This arm carries a tool's upright turning axis. Datum: that axis, and the arm's underside; y to the rear.

1. Two 52 mm bearings with spacer, 24 mm high in all, stand 0.3 mm proud of the top. A cap clamps them: six M3, 70 mm circle. A 43.4 mm shaft shoulder turns below.
2. Carriage under y = 158 to 170: M5 at (±9, 164), 3 mm dowels at (±17.5, 164). Rib below: M4 at y = 103, 133.
3. Underside: motor plate, M4 at (15, 114) and (15, 138); stop vane, M3 at (0, 68), 4 mm dowels at (±7.9, 76.6); switch, M3 at (18, 54).
4. Left side: 16 x 28 mm motor at y = 118, z = 13, M3 ±12; sensor, M3 at y = 68 ±11, z = 13; guide, M3 at 68 ±16, z = 22.5.
5. Lamps: M4 both sides, y = 0, z = 10. Tube post on top: M3 at (-15, 48). Upper stop: a 10 mm rubber buffer meets the flat top at (0, 149).
6. Load: up to 153 N along the axis, up or down.
7. 60 a year.

Everything is placed from the bearing bore, so the arm is one piece, milled from 6061. A bolted bearing ring would add a joint in the most accurate place.

The arm is 26 mm thick. The bore is 52 H7 and 23.7 mm deep, so the 24 mm stack stands 0.3 mm proud. A 48.5 mm hole goes on through and leaves a ledge 1.75 mm wide under the outer ring, with room for the shaft's shoulder. The nose is 86 mm across: its 17 mm wall takes the six cap screws in the middle.

The arm behind it is 44 mm wide and joins the nose with 15 mm fillets. The spool motor sits in a pocket 16.5 mm across and 30 mm deep, which leaves 14 mm behind it. There, 118 mm from the axis, 153 N would give about 4.4 MPa even without the rib. Both carriage dowels have round H7 holes, so their spacing must be held closely.

The model, in build123d:

```python
"""Theta housing. The origin is not the brief's datum: here the turning axis is at x = 0, y = -183, and the underside at z = 103."""

import math
from functools import cache
from build123d import *

PITCH = {1.6: 0.35, 2: 0.4, 2.5: 0.45, 3: 0.5, 4: 0.7, 5: 0.8, 6: 1, 8: 1.25, 10: 1.5, 12: 1.75}
CLEARANCE = {1.6: 1.8, 2: 2.4, 2.5: 2.9, 3: 3.4, 4: 4.5, 5: 5.5, 6: 6.6, 8: 9}
COUNTERBORE = {2: 4.3, 3: 6, 4: 8, 5: 9.5, 6: 11, 8: 14}
CLAMP_GAP = 0.3  # a pair of bearings stands so far proud of its seat, so that the cap clamps it
CUT = Mode.SUBTRACT
DOWN = (0, 0, -1)
LEFT = (-1, 0, 0)
RIGHT = (1, 0, 0)
FRONT = (0, -1, 0)


def grid(us, vs):
    return [(u, v) for u in us for v in vs]


def both(v, about=0):
    return about - v, about + v


def circle(count, radius, start=0, about=(0, 0)):
    turns = [math.radians(start + 360 * k / count) for k in range(count)]
    return [(about[0] + radius * math.cos(a), about[1] + radius * math.sin(a)) for a in turns]


GUIDE_12 = (12, 8, 25, 3, 35, 27, 13, 3, 15, 20)  # MGN12C
THETA_RANGE = (-185, 185)
SWITCH_SCREW = -6
CARRIAGE_Y = (-25, -GUIDE_12[6])
CARRIAGE_Z = (30, 103)
RIB_TOP_SCREWS = grid([0], (-50, -80))
ARM_SCREWS = grid(both(9), [-19])
ARM_DOWELS = grid(both(17.5), [-19])
DOWEL_DEPTH = 6.5
THETA_Y, ARM_HALF, ARM_T, NOSE_D = -183, 22, 26, 86
ARM_Z = CARRIAGE_Z[1]
THETA_MOTOR_AT = (46, -57)
MOTOR_PLATE_SCREWS = grid([15], both(12, THETA_MOTOR_AT[1]))
HOME_SWITCH_AT, LAMP_STUD_Z = (18, -135), 113
SPOOL_AT, SPOOL_MOTOR, SPOOL_MOTOR_SCREWS = (-65, 116), (16, 28, 2), grid(both(12), [0])  # diameter, length, flange
SLACK_SENSOR_AT = (-115, 116)
SENSOR_SCREWS = grid(both(11), [0])
LOOP_SCREWS = grid(both(16), [9.5])
TUBE_POST_AT = (-15, -135)
TIP_Z = -14  # height of the tool's tip, from the origin
HOUSING_TOP = ARM_Z + ARM_T - TIP_Z
STACK_TOP = HOUSING_TOP + CLAMP_GAP
THETA_BEARING, THETA_BEARING_Z = (40, 52, 7), (STACK_TOP - 24, STACK_TOP - 7)  # 71808, a matched pair with light preload
CAP_RING_SCREWS = circle(6, 35, 30)
STOP_PIN_D = 4
STOP_PIN_R = 49
VANE_Y = 68
VANE_W = 4
VANE_LEVER = 11
PIN_CORNER = Vector(STOP_PIN_D / 2, 0.2 * STOP_PIN_D - STOP_PIN_R).rotate(Axis.Z, THETA_RANGE[1]) - Vector(0, VANE_Y)
VANE_SWING = math.degrees(math.atan(PIN_CORNER.X / PIN_CORNER.Y) + math.asin(VANE_W / 2 / PIN_CORNER.length))
VANE_STOP = Vector(VANE_W / 2 + STOP_PIN_D / 2, VANE_LEVER).rotate(Axis.Z, -VANE_SWING)
VANE_DOWELS = grid(both(VANE_STOP.X), [THETA_Y + VANE_Y + VANE_STOP.Y])
HOME_SWITCH = Location(Plane((*HOME_SWITCH_AT, ARM_Z), x_dir=FRONT, z_dir=DOWN))
SENSOR_FOOT = Location(Plane((-ARM_HALF, *SLACK_SENSOR_AT), x_dir=FRONT, z_dir=LEFT))


def seat(point, out):
    return Location(Plane(point, z_dir=out))


def top(pattern, z):
    return [Pos(x, y, z) for x, y in pattern]


def under(pattern, z):
    return [seat((x, y, z), DOWN) for x, y in pattern]


def left(pattern, x):
    return [seat((x, y, z), LEFT) for y, z in pattern]


def right(pattern, x):
    return [seat((x, y, z), RIGHT) for y, z in pattern]


def moved(pattern, to):
    return [(u + to[0], v + to[1]) for u, v in pattern]


def within(frames, places):
    return [frame * place for frame in (frames if isinstance(frames, list) else [frames]) for place in places]


def drill(seats, d, depth):
    with Locations(*seats):
        Hole(d / 2, depth)


def tap(seats, m, depth, through=False):
    """A thread at its major diameter; a blind one has two pitches of core hole under it."""
    drill(seats, m, depth)
    if not through:
        drill(seats, m - PITCH[m], depth + 2 * PITCH[m])


def clear(seats, m, depth, sunk=0):
    drill(seats, CLEARANCE[m], depth)
    if sunk:
        drill(seats, COUNTERBORE[m], sunk)


def bore(seats, d, depth, lead=0.5):
    """A hole with a lead-in of 45 degrees."""
    drill(seats, d, depth)
    with Locations(*seats):
        Cone(d / 2, d / 2 + lead, lead, align=(Align.CENTER, Align.CENTER, Align.MAX), mode=CUT)


def switch_seats(frames):
    return within(frames, top([(SWITCH_SCREW, 0)], 0))


def lamp_studs():
    return left([(THETA_Y, LAMP_STUD_Z)], -NOSE_D / 2) + right([(THETA_Y, LAMP_STUD_Z)], NOSE_D / 2)


@cache
def make_theta_housing():
    z = ARM_Z + ARM_T
    with BuildPart() as housing:
        with BuildSketch(Plane.XY.offset(ARM_Z)) as plan:
            with Locations((0, THETA_Y)):
                Circle(NOSE_D / 2)
                Rectangle(2 * ARM_HALF, CARRIAGE_Y[1] - THETA_Y, align=(Align.CENTER, Align.MIN))
            fillet(plan.vertices().filter_by_position(Axis.Y, THETA_Y + 1, THETA_Y + NOSE_D / 2), 15)
        extrude(amount=ARM_T)
        bore(top([(0, THETA_Y)], z), THETA_BEARING[1], HOUSING_TOP - THETA_BEARING_Z[0])  # H7
        drill(top([(0, THETA_Y)], z), 48.5, ARM_T)
        tap(top([(x, y + THETA_Y) for x, y in CAP_RING_SCREWS], z) + switch_seats(HOME_SWITCH), 3, 6.5)
        clear(top(ARM_SCREWS, z), 5, ARM_T, 9)
        bore(under(ARM_DOWELS, ARM_Z), 3, DOWEL_DEPTH)  # H7
        clear(top(RIB_TOP_SCREWS, z), 4, ARM_T, 8)
        tap(under(MOTOR_PLATE_SCREWS, ARM_Z) + lamp_studs(), 4, 8.5)
        tap(under([(0, THETA_Y + VANE_Y)], ARM_Z) + top([TUBE_POST_AT], z), 3, 6.5)
        drill(under(VANE_DOWELS, ARM_Z), STOP_PIN_D, DOWEL_DEPTH)  # H7
        spool = left([SPOOL_AT], -ARM_HALF)
        bore(spool, SPOOL_MOTOR[0] + 0.5, SPOOL_MOTOR[1] + 2)
        drill(spool, 4.5, 2 * ARM_HALF)  # for the motor's lead
        tap(left(moved(SPOOL_MOTOR_SCREWS, SPOOL_AT), -ARM_HALF) + within(SENSOR_FOOT, top(SENSOR_SCREWS + LOOP_SCREWS, 0)), 3, 7)
    return housing.part


result = make_theta_housing()
```
